A 500 g quadcopter lands on four feet, one under each arm. Design the foot.

- The arm's underside is flat. It is 12.0 mm wide at 19 mm from the motor axis and widens evenly to 15.0 mm at 43 mm.
- Motor screws and their heads lie within 8.5 mm of the motor axis and must stay clear.
- Screw heads elsewhere under the craft stand 1.65 mm below the same face, and mustn't touch the floor first.
- Resting load is 500 g shared by four feet, 1.2 N each. Landings on concrete, wood and wet grass are harder.
- It must stay on without screws, since the arm has no spare holes.
- 1,200 are needed a year.

A soft spacer that sticks to a flat arm is all that's needed, so I laser-cut it from 3 mm self-adhesive EVA foam, closed-cell so that wet grass doesn't soak it. That puts the floor 1.35 mm below those screw heads before the foam gives.

The pad is 24 mm long and fits between 19 and 43 mm from the motor axis, well clear of the motor screws. It is 13.5 mm wide at the motor end and 15 mm at the inner end. So it covers the arm at both ends and overhangs by no more than 0.8 mm a side. Between them is a 10.3 mm waist.

Its area is about 330 mm², so the resting load is 1.2 / 330, or under 4 kPa. Corners are rounded to 1 mm, which leaves no sharp tip to start peeling.

The part in FreeCAD (millimetres):

```python
"""Landing pad. A waisted foam pad, narrower toward the motor (+x).

The origin lies on the floor at the pad's middle, 31 mm from the motor axis; the top face sticks to the arm.
"""

import FreeCAD as App
import Part
from FreeCAD import Vector

FOOT_T = 3
FOOT_L, FOOT_OUTER_W, FOOT_INNER_W, FOOT_R = 24, 13.5, 15, 1
FOOT_WAIST_L, FOOT_WAIST_W = 7, 10

side = [(FOOT_L / 2, FOOT_OUTER_W / 2), (FOOT_WAIST_L / 2, FOOT_OUTER_W / 2), (0, FOOT_WAIST_W / 2),
        (-FOOT_WAIST_L / 2, FOOT_INNER_W / 2), (-FOOT_L / 2, FOOT_INNER_W / 2)]
points = [Vector(x, y, 0) for x, y in side + [(x, -y) for x, y in reversed(side)]]
outline = Part.makePolygon(points + [points[0]])
pad = Part.Face(outline).extrude(Vector(0, 0, FOOT_T))
pad = pad.makeFillet(FOOT_R, [e for e in pad.Edges if e.BoundBox.ZLength > FOOT_T / 2])

result = pad
Part.show(result)
```
